Each arm of a six-rotor drone is rooted in the hub by one of these, so 1,200 are needed a year. Measured from the hub's centre along the arm, a bonded tube of 30 mm diameter enters from 220 outward and a folding joint begins at 290; the hub's two flat plates lie 20 below and 25 above the tube's axis, reach out to 209, and each offers M3 screws at 156, 178 and 200, 13.5 to either side. The rotor can lift 100 N at 740, a pin of 4 mm must fix the tube's angle from below at 270, leads pass through to the hub, and the canopy leaves a notch 42 wide.

The same section serves along the whole length, and 1,200 pieces a year use about 173 m of it, so a die for 6063-T6 pays. Each socket is a 144 mm length, sawn, then drilled and tapped in a jig.

The outside is 40 × 45, which fills the height between the plates and clears the notch by 1 mm a side. The bore is 30.4: an extruded bore varies, and epoxy fills the 0.2 mm round the tube. The tube sits 70 mm deep, to carry 100 × 450 = 45 N m at the mouth.

Solid metal stays only where it works. The floor is 5 mm thick and two ribs under the roof are as deep, so that every M3 screw finds 5 mm of thread. Webs stand level with the tube's axis on both sides. Elsewhere, voids leave walls of 1.4 mm. The 4 mm pin hole goes through the floor into the bore.

CAD program (FreeCAD, mm):

```python
"""Root socket. Along x from its inner end."""

import FreeCAD as App
import Part
from FreeCAD import Vector

TUBE_D = 30
SOCKET_BOND = 0.4
SOCKET_W, SOCKET_H, SOCKET_CORNER = 40, 45, 6  # its bore is as far from the underside as from the sides
SOCKET_WALL, SOCKET_WEB, SOCKET_LAND, SOCKET_RIB = 1.4, 8, 5, 10  # round its voids; the floor and two ribs under the roof take the threads
SOCKET_IN, SOCKET_OUT = 146, 290
SOCKET_SCREWS, SOCKET_ROW = (156, 178, 200), 13.5  # from the centre, and to each side of the bore
SOCKET_PIN = 270
SOCKET_PIN_D = 4
SOCKET_L = SOCKET_OUT - SOCKET_IN


def bar(width, height, y, z):
    """A bar along x, centred on y and z."""
    return Part.makeBox(SOCKET_L, width, height, Vector(0, y - width / 2, z - height / 2))


def rounded_bar(width, height, corner, y, z):
    b = bar(width, height, y, z)
    return b.makeFillet(corner, [e for e in b.Edges if e.BoundBox.XLength > SOCKET_L / 2])


def rod(radius):
    """A rod along x, with its seam at the web."""
    r = Part.makeCylinder(radius, SOCKET_L, Vector(0, 0, 0), Vector(1, 0, 0))
    return r.rotated(Vector(0, 0, 0), Vector(1, 0, 0), 90)


def socket_outline(inset=0):
    return rounded_bar(SOCKET_W - 2 * inset, SOCKET_H - 2 * inset, SOCKET_CORNER - inset, 0, (SOCKET_H - SOCKET_W) / 2)


def sharp(edge):
    """Whether a lengthwise edge of a void is a sharp corner of its section."""
    roof = SOCKET_H - SOCKET_W / 2
    levels = (SOCKET_LAND - SOCKET_W / 2, -SOCKET_WEB / 2, SOCKET_WEB / 2, roof - SOCKET_LAND, roof - SOCKET_WALL)
    c = edge.CenterOfMass
    rib_round = abs(abs(c.y) - (SOCKET_W / 2 - SOCKET_RIB + 1)) < 0.01  # where the rib's own rounding ends
    return edge.BoundBox.XLength > SOCKET_L / 2 and any(abs(c.z - z) < 0.01 for z in levels) and not rib_round


bore = (TUBE_D + SOCKET_BOND) / 2

void = socket_outline(SOCKET_WALL).cut([
    rod(bore + SOCKET_WALL),
    bar(SOCKET_W, SOCKET_WEB, 0, 0),
    bar(SOCKET_W, 2 * SOCKET_LAND, 0, -SOCKET_W / 2),
] + [
    rounded_bar(2 * SOCKET_RIB, 2 * SOCKET_LAND, 1, s * SOCKET_W / 2, SOCKET_H - SOCKET_W / 2) for s in (-1, 1)
])
voids = [v.makeFillet(0.8, [e for e in v.Edges if sharp(e)]) for v in void.Solids]  # rounds its corners for the die

SOCKET_THREADS = [Vector(r - SOCKET_IN, s * SOCKET_ROW, z) for z in (-SOCKET_W / 2, SOCKET_H - SOCKET_W / 2 - SOCKET_LAND - 1) for r in SOCKET_SCREWS for s in (-1, 1)]

socket = socket_outline().cut([rod(bore)] + voids)
holes = [Part.makeCylinder(3 / 2, SOCKET_LAND + 1, p) for p in SOCKET_THREADS]  # M3
holes.append(Part.makeCylinder(SOCKET_PIN_D / 2, SOCKET_W, Vector(SOCKET_PIN - SOCKET_IN, 0, -SOCKET_W)))
socket = socket.cut(holes)

result = socket
Part.show(result)
```
